Design the inboard side cover of a robot's driven wheel. It carries one wheel bearing, keeps mud out of the motor inside, and holds the tyre's bead on that side. Distances run outward from the wheel's mid-plane.

- Hub shell: 176 mm bore, 203 mm outside, end face at 40 mm, six M5 threads on a 190 mm circle. An O-ring lies in the shell's edge.
- Tyre bead: free face at 43 mm, to be pressed to 40. The sidewall swells out beyond 230 mm diameter.
- Bearing 6205, 52 × 15 mm, from 37 to 52 mm; radial load to 2.3 kN.
- Shaft seal 32 × 47 × 6 mm outside the bearing.
- The motor housing ends at 35.5 mm, but for a nose of 33 mm diameter that meets the bearing's inner ring at 37 mm; the fixed fork begins at 62 mm.
- Outdoors. 30 a year.

Bearing, seal and shell must share one axis, so the cover is turned from 6061-T6. A 175.94 mm spigot, 3 mm long, centres it in the shell's bore. The bearing seat is cut to N7, and the bearing's outer ring is set in it with retaining compound. That ring turns with the wheel, and the fit alone can't be trusted to hold it: N7 may leave 0.004 mm of play, and the aluminium opens by another 0.012 mm when it warms by 20 K. A shoulder of 43 mm bore separates the bearing from the seal, whose 47 mm bore ends in a boss at 60 mm. That leaves 2 mm to the fork.

The bearing load presses its seat with only 2,300 / (52 × 15) = 3 MPa.

The 228 mm flange doubles as the rim's edge. As the six screws draw it onto the shell, it squeezes the bead by 3 mm, so no separate rim is needed. The inner face at 37 mm clears the motor housing by 1.5 mm.

Outside, a 3 mm deep recess is milled round six petal-shaped ribs, and the screw heads sit on its floor, over 7 mm of metal. The cover is tumbled and painted black. The bearing seat, the seal bore, the spigot and the face that meets the shell are masked from the paint: a coat of 0.05 mm would more than fill the spigot's 0.03 mm of play a side.

The model, in build123d:

```python
"""Hub cover. It is also the rim's flange: its screws draw it up against the tyre's bead."""

import math
from build123d import *

CLEAR = {3: 3.4, 4: 4.5, 5: 5.5, 6: 6.6, 8: 9, 10: 11, 16: 17}
SEAT_FIT = 0.02
CHAMFER = 0.5
RIM_W = 80
RIM_BORE = 176
RIM_FLANGE = 228
COVER_PCD = 190
HUB_BEARING_Z = 37
COVER_FACE, COVER_BOSS, COVER_BOSS_D, COVER_RECESS = 47, 60, 64, (36, 104)
SEAL_BORE = 47
SEAL_W = 6
PETALS, PETAL_SPAN, PETAL_W, PETAL_DEPTH, PETAL_TIP, PETAL_RIB = 6, (42, 98), 32, 3, 7.5, 3
UP = (0, 0, 1)
THROUGH = 1000


def polar(r, angles):
    return [(r * math.cos(math.radians(a)), r * math.sin(math.radians(a))) for a in angles]


def circle_of(d, count, start=0):
    return polar(d / 2, [start + 360 * k / count for k in range(count)])


def holes(spots, d, depth=THROUGH, plane=Plane.XY):
    with Locations(plane), Locations(*spots):
        Hole(d / 2, depth)


def outline(points, plane=Plane.XY, radius=0):
    """A closed outline; a third number in a point rounds that corner."""
    with BuildSketch(plane) as sketch:
        with BuildLine():
            Polyline([p[:2] for p in points], close=True)
        make_face()
        for x, y, r in ((*p, radius)[:3] for p in points):
            if r:
                fillet(sketch.vertices().sort_by_distance((x, y, 0))[0], r)
    return sketch.sketch


def turn(profile, mode=Mode.ADD):
    """Revolves a profile of (radius, z) about z."""
    revolve(outline(profile, Plane.XZ), Axis.Z, mode=mode)


COVER_SCREWS = circle_of(COVER_PCD, PETALS, 180 / PETALS)


def petal(inset=0):
    """A pointed leaf along x, with round tips."""
    (root, tip), middle = PETAL_SPAN, sum(PETAL_SPAN) / 2
    arc = ((tip - root) ** 2 + PETAL_W ** 2) / (4 * PETAL_W)
    with BuildSketch() as leaf:
        with Locations((middle, PETAL_W / 2 - arc)):
            Circle(arc - inset)
        with Locations((middle, arc - PETAL_W / 2)):
            Circle(arc - inset, mode=Mode.INTERSECT)
        fillet(leaf.vertices().filter_by(lambda v: abs(v.Y) < 0.01 and abs(v.X - middle) < (tip - root) / 2 + 0.01), PETAL_TIP - inset)
    return leaf.sketch


def cover_recess():
    with BuildSketch() as recess:
        Circle(COVER_RECESS[1])
        Circle(COVER_RECESS[0], mode=Mode.SUBTRACT)
        with PolarLocations(0, PETALS):
            add(petal(), mode=Mode.SUBTRACT)
            add(petal(PETAL_RIB))
    return recess.sketch


def hub_cover_blank():
    inner, face, r, spigot, seat = HUB_BEARING_Z, COVER_FACE + PETAL_DEPTH, RIM_FLANGE / 2, RIM_BORE / 2 - 0.03, (52 - SEAT_FIT) / 2
    seal = SEAL_BORE / 2
    with BuildPart() as blank:
        turn([(seat + 0.5, inner), (spigot - 0.5, inner), (spigot, inner + 0.5), (spigot, RIM_W / 2), (r - 1, RIM_W / 2), (r, RIM_W / 2 + 1), (r, face - 3), (r - 3, face),
              (COVER_BOSS_D / 2, face), (COVER_BOSS_D / 2, COVER_BOSS - 1), (COVER_BOSS_D / 2 - 1, COVER_BOSS), (seal + CHAMFER, COVER_BOSS), (seal, COVER_BOSS - CHAMFER),
              (seal, COVER_BOSS - SEAL_W), (seal - 2, COVER_BOSS - SEAL_W), (seal - 2, inner + 15), (seat, inner + 15), (seat, inner + 0.5)])
    return blank.part


with BuildPart() as cover:
    add(hub_cover_blank())
    extrude(Pos(0, 0, COVER_FACE) * cover_recess(), PETAL_DEPTH, dir=UP, mode=Mode.SUBTRACT)
    holes(COVER_SCREWS, CLEAR[5])

result = cover.part
```
